In the side cases of our air shower, cables must get from the wiring room at the top to the fan room at the bottom. The clean-air plenum lies between, and no air may pass between it and the cables' way.

The plenum is 1087.6 mm high inside, and its floor and ceiling are sheets 1.2 mm thick. The cables run plumb, on a line 48.8 mm from the case's end wall. In the left case there are two, a motor cable of 7 mm and a sensor cable of 5 mm; the right has the motor cable only. They are pushed through after the case is welded, and may have to be replaced.

A rubber bush with a 1.5 mm wall is pushed 8 mm into each mouth to cover the cut edge. Use one piece for both cases, 600 a year.

A straight tube is the simplest closed way through the plenum, and a cable can be pushed down it without catching. I saw it from stainless 304 tube, 25 mm outside with a 1 mm wall; there is nothing else to machine.

The bore is 23 mm, and about 20 within the bushes. The two cables side by side take 7 + 5 = 12 mm, so one can be pulled out past the other.

The tube is 1111.6 mm long, 12 more than the plenum at each end. Past the far face of each sheet it still stands out 10.8 mm. That leaves a collar for a weld all round, which shuts the tube off from the clean air, and keeps the bush's rim clear of the weld.

At 12.5 mm radius it stands 36 mm off the end wall. The ends are alike, so it can't be fitted the wrong way up.

The model, in CadQuery:

```python
"""Cable conduit. Welded all round in two decks, so that it is shut off from the clean air. Both its mouths lie open behind a panel."""

import cadquery as cq

SKIN = 1.21
RAIL = 50
LOW_SEAM = 581
HIGH_SEAM = 1621
FAN_DECK_Z, TOP_DECK_Z = LOW_SEAM - RAIL / 2, HIGH_SEAM + RAIL / 2 - SKIN  # undersides
PLENUM_H = TOP_DECK_Z - FAN_DECK_Z - SKIN
CONDUIT_D = 25
CONDUIT_WALL = 1
CONDUIT_PROUD = 12
CONDUIT_L = PLENUM_H + 2 * CONDUIT_PROUD
bore = CONDUIT_D - 2 * CONDUIT_WALL

result = cq.Workplane("XY").circle(CONDUIT_D / 2).circle(bore / 2).extrude(CONDUIT_L)
```
